- Nameplate that tells people which room lies behind an outer door of a substation. The lettering is put on afterwards and needs a clear field at least 190 x 60.
- Datum: the plate's middle, on the door's flat outer face.
- The door is painted 2 mm steel with four holes of 4.3 mm, at the corners of a rectangle 208 wide and 80 high. Rivets of 4 mm with a 3 mm grip and 7 mm heads are in use on these doors.
- A warning sign below ends 82 under the datum.
- Sun, driving rain and blown dust for the life of the station, with wind of 35 m/s. No other load.
- Two to a station, 400 a year.

Legibility after years outdoors matters here, not strength: wind suction is only 735 Pa × 0.226 × 0.096 m = 16 N, or 4 N a rivet. So a flat sheet will do.

- **Material:** brass C260, cut from sheet and nickel plated. Where the plating is scratched or worn, the brass beneath does not bleed rust over the lettering or the door.
- **Thickness, 1 mm:** with the door's 2 mm it makes up the rivets' 3 mm grip.
- **Size, 226 x 96 mm:** this leaves 9 and 8 mm from the hole centres to the edges, at least twice the rivet's diameter. The lower edge stays 34 mm above the warning sign.
- **Lettering field:** between the rivet heads 201 mm stay free across and 73 mm in height.
- **Holes, 4.3 mm:** they match those in the door.
- **Corners:** rounded to 4 mm, so that none is sharp to the touch.

The model, in build123d:

```python
"""Room plate."""

from build123d import *

RIVET_HOLE = 4.3
ROOM_PLATE = (226, 96)
SIGN_T = 1
PLATE_RIVETS = (208, 80)
UP = (0, 0, 1)
RIGHT = (1, 0, 0)
IN = (0, 1, 0)
CUT = Mode.SUBTRACT


def about(size, middle=0):
    return middle - size / 2, middle + size / 2


def grid(us, vs):
    return [(u, v) for u in us for v in vs]


def plane(axis, at):
    """Square to an axis. Sketches on it are in (y, z), (x, z) or (x, y)."""
    return {"X": Plane.YZ.offset(at), "Y": Plane.XZ.offset(-at), "Z": Plane.XY.offset(at)}[axis]


def prism(sketch, axis, span, mode=Mode.ADD):
    """Extrudes a sketch over a span of an axis."""
    extrude(plane(axis, min(span)) * sketch, amount=max(span) - min(span), dir={"X": RIGHT, "Y": IN, "Z": UP}[axis], mode=mode)


def circles(d, spots=((0, 0),)):
    with BuildSketch() as s:
        with Locations(*spots):
            Circle(d / 2)
    return s.sketch


def rectangles(w, h, spots=((0, 0),), r=0):
    with BuildSketch() as s:
        with Locations(*spots):
            RectangleRounded(w, h, r) if r else Rectangle(w, h)
    return s.sketch


def holes(d, axis, span, spots=((0, 0),)):
    prism(circles(d, spots), axis, span, CUT)


def plate_rivets(z):
    return grid(about(PLATE_RIVETS[0]), about(PLATE_RIVETS[1], z))


with BuildPart() as p:
    prism(rectangles(*ROOM_PLATE, r=4), "Y", (-SIGN_T, 0))
    holes(RIVET_HOLE, "Y", (-SIGN_T, 0), plate_rivets(0))

result = p.part
```
